- Ties together the tops of a model buggy's front gearbox and its two steering posts.
- Datum: on the centreline above the front axle, level with the gearbox's top; x rearward.
- Gearbox: M3 holes at (20, ±11) mm.
- Steering posts: at (56, ±24) mm, 6 mm across with M4 threads, ending 0.3 mm below the datum. Each carries a bearing whose inner ring, 7.4 mm across, ends 0.3 mm lower still. The ring must stay on the post; the outer ring must turn freely.
- Body post: stands on top at (15, 0), held by M3 from below.
- Brace rod to the rear: M3 joint underneath at (62, 0), up to 550 N along the car. The rod's ball is centred 4.5 mm below the datum; its neck, 4.4 mm across, is clamped against the plate.
- A moving link passes 36 mm right of the centreline.
- Dirt, wet, hard landings.
- 3,000 a year.

All the joints lie at nearly one level, so a flat plate links them. It is moulded in 30% glass-filled nylon, 4 mm thick. The rod's 550 N on a 3 mm screw gives 550/(3 × 4) = 46 MPa of bearing pressure in the hole, acceptable for a short peak. But the rod pulls 4.5 mm below the plate, and 550 × 4.5 = 2475 N mm tips its ball. Under the ball's 4.4 mm neck alone, around the 3.2 mm hole, that would put about 410 MPa on the nylon at the edge, far more than it bears. So the ball's designer is asked for a steel collar 10 mm across and 2 mm thick against the plate, in one piece with the ball and flush with the neck's end, so that the ball stays at its height. The joint holds the full load only with this collar, which brings the pressure down to about 25 MPa while the screw is tight. The rod's eye is 4 mm thick and keeps 4.5 − 2 − 2 = 0.5 mm of room below the collar. The clamping that keeps the collar seated, about 1800 N, adds as much again, so its edge presses on the nylon with about 50 MPa, acceptable for a short peak.

On top, the same clamping would press with about 100 MPa under the screw's bare head, 5.7 mm across, and all the time. A steel washer 9 mm across and 0.8 mm thick brings this down to about 32 MPa; the screw is 20 mm long to suit. The nylon still settles a little, so the screw is tightened again after the first runs.

Between the holes, five pockets reduce the plate to a 2 mm floor. What remains is a web of ribs that run from the rod and the steering posts to the gearbox. The pockets open upward and every hole runs along the draw, so a plain two-part mould makes it.

Under each steering post's hole is a pad 7.2 mm across and 0.3 mm high. It sits on the post's end and overlaps only the bearing's inner ring, which keeps its 0.3 mm of float while the outer ring turns freely.

The plate reaches about 30 mm from the centreline, more than 5 mm short of the moving link.

CAD program (CadQuery, mm):

```python
"""Top brace, drawn at its height in the car: z = 0 is the ground, and the datum is at z = TOP (80 mm)."""

from math import atan2, cos, radians, tan
import cadquery as cq

AXLE = 56
RIDE = 29
PLATE = 3
DECK = RIDE + PLATE  # the chassis is flat, without kick-up
BOX_H = AXLE - DECK
TOP = AXLE + BOX_H  # the level of the braces
CLEAR = {2.5: 2.7, 3: 3.2, 4: 4.2}
END_FLOAT = 0.15
BOX_TOP = (20, 11)
POST = (56, 24)
TUBE_Z = (34, 79.4)
POST_TOP = TUBE_Z[1] + 2 * END_FLOAT
BRACE_X, BRACE_T = (62, 211), 4  # the collar of the rod's ball needs the whole plate for 5 mm around its screw
BODY_POSTS = ((15, 90.25), (303, 100))
Z = cq.Vector(0, 0, 1)


def outline(corners, z, inset=0):
    """A closed wire at z through corners (x, y) or (x, y, radius), moved inward by inset."""
    points = [cq.Vector(*c[:2], z) for c in corners]
    hand = 1 if sum(a.cross(b).z for a, b in zip(points, points[1:] + points)) > 0 else -1
    arcs = []
    for k, (p, c) in enumerate(zip(points, corners)):
        a, b = (p - points[k - 1]).normalized(), (points[(k + 1) % len(points)] - p).normalized()
        turn, across = atan2(a.cross(b).z, a.dot(b)), Z.cross(a + b).normalized()
        p = p + across * (hand * inset / cos(turn / 2))
        way = 1 if turn > 0 else -1
        r = max(c[2] - way * hand * inset, 0.1) if len(c) > 2 else 0
        reach = r * tan(abs(turn) / 2)
        arcs.append((p - a * reach, p + across * (way * r * (1 / cos(turn / 2) - 1)), p + b * reach))
    edges = []
    for arc, following in zip(arcs, arcs[1:] + arcs):
        if (arc[0] - arc[2]).Length > 1e-6:
            edges.append(cq.Edge.makeThreePointArc(*arc))
        if (arc[2] - following[0]).Length > 1e-6:
            edges.append(cq.Edge.makeLine(arc[2], following[0]))
    return cq.Wire.assembleEdges(edges)


def about_x(half):
    return half + [(x, -y, *r) for x, y, *r in half[::-1]]


def prism(corners, start, end, draft):
    """An outline drawn at the height start and extruded to end, narrowing by its draft."""
    inset = abs(end - start) * tan(radians(draft))
    return cq.Solid.makeLoft([outline(corners, start), outline(corners, end, inset)], True)


x, y = POST
plate = about_x([(10, 5, 2), (14, 5), (15, 16, 3), (30, 16, 8), (x - 2, y + 7, 6), (x + 8, y + 3, 6), (x + 3, 11, 5), (BRACE_X[0] + 6, 3, 2)])
brace = cq.Workplane(obj=prism(plate, TOP, TOP + BRACE_T, 2))

for corners in ([(25, 0, 1), (38, 9, 2), (53, 0, 1), (38, -9, 2)], [(26, 5, 1), (35, 11.5, 1), (26, 13, 1)], [(26, -5, 1), (35, -11.5, 1), (26, -13, 1)],
                [(36, 14.5, 1), (56, 2.5, 1), (55, 16, 1), (46, 22, 2)], [(36, -14.5, 1), (56, -2.5, 1), (55, -16, 1), (46, -22, 2)]):
    brace = brace.cut(cq.Workplane(obj=prism(corners, TOP + BRACE_T, TOP + 2, 2)))

bosses = (
    cq.Workplane("XY", origin=(0, 0, POST_TOP))
    .pushPoints(about_x([POST]))
    .circle(7.2 / 2)
    .extrude(TOP - POST_TOP)
)
brace = brace.union(bosses)

top = cq.Workplane("XY", origin=(0, 0, TOP + BRACE_T))
result = (
    brace.copyWorkplane(top)
    .pushPoints(about_x([POST]))
    .hole(CLEAR[4])
    .copyWorkplane(top)
    .pushPoints(about_x([BOX_TOP]) + [(BODY_POSTS[0][0], 0), (BRACE_X[0], 0)])
    .hole(CLEAR[3])
)
```
